Three corners of a clear hood need uprights. Each stands on a steel deck, with its outer corner at the deck's corner, and carries a roof rail whose underside is 430 mm above the deck.

Two openings meet at each post at right angles. Window panes fill most of them, with edges 45.5 mm in from the post's outer faces. Corner brackets sit in the openings, at the post's foot and mostly at its top too, each fixed to the post by an M8 screw 25 mm from the post's end.

Someone may lean on the hood with 200 N at the top; assume one post takes it all and the roof doesn't help. The hood must not sway into the moving gantry inside, so keep the top within 1 mm. Both outer faces are in view and get wiped down. 300 a year.

Sway governs here. As a free-standing post, a 45 mm T-slot section of about 18 cm⁴ bends 200 x 430³ / (3 x 69,000 x 179,000) = 0.43 mm at the top, which leaves 0.57 mm for the give of the joint at its foot. The stress at the foot is only 11 MPa. At 45 mm it also just clears the pane edges at 45.5 mm.

The two inner faces keep their open slots. The brackets' M8 nuts slide in them, so the post needs no holes and the brackets can be set true to the windows. The two outer faces, side by side, have a 2 mm skin over their slots: they are smooth to wipe and look finished.

It is 6063-T6 extrusion, sawn to 430 mm and anodised dark grey. The saw cuts must be square, because the post stands on one and the roof rail lies on the other.

CAD program (CadQuery, mm):

```python
"""Hood post, from the middle of its foot on the deck; its outer faces are -X and +Y."""

import cadquery as cq

HEIGHT = 1270
FEET = 65
# A T-slot extrusion
size, mouth, lip, room, room_depth, floor, depth, core = 45, 10, 4, 20, 8.5, 11, 13.5, 10.2
BAR, SKIN, VOID, VOID_AT = size, 2, 7, 16.5  # a closed slot keeps a skin; a void in each corner
TOP = FEET + HEIGHT
DECK_Z = 860
HOOD_HIGH = TOP - BAR
length = HOOD_HIGH - DECK_Z
closed = (0, 90)

half = size / 2
bar = (
    cq.Workplane("XY")
    .rect(size, size)
    .extrude(length)
    .edges("|Z")
    .fillet(size / 15)
)
for turn in (0, 90, 180, 270):
    side = [
        (mouth / 2, half - SKIN if turn in closed else half),
        (mouth / 2, half - lip),
        (room / 2, half - lip),
        (room / 2, half - room_depth),
        (floor / 2, half - depth),
    ]
    slot = (
        cq.Workplane("XY")
        .polyline(side + [(-x, y) for x, y in side[::-1]])
        .close()
        .extrude(length)
    )
    bar = bar.cut(slot.rotate((0, 0, 0), (0, 0, 1), turn))

bore = cq.Workplane("XY").circle(core / 2).extrude(length)
voids = (
    cq.Workplane("XY")
    .rarray(2 * VOID_AT, 2 * VOID_AT, 2, 2)
    .rect(VOID, VOID)
    .extrude(length)
)

result = bar.cut(bore).cut(voids)
```
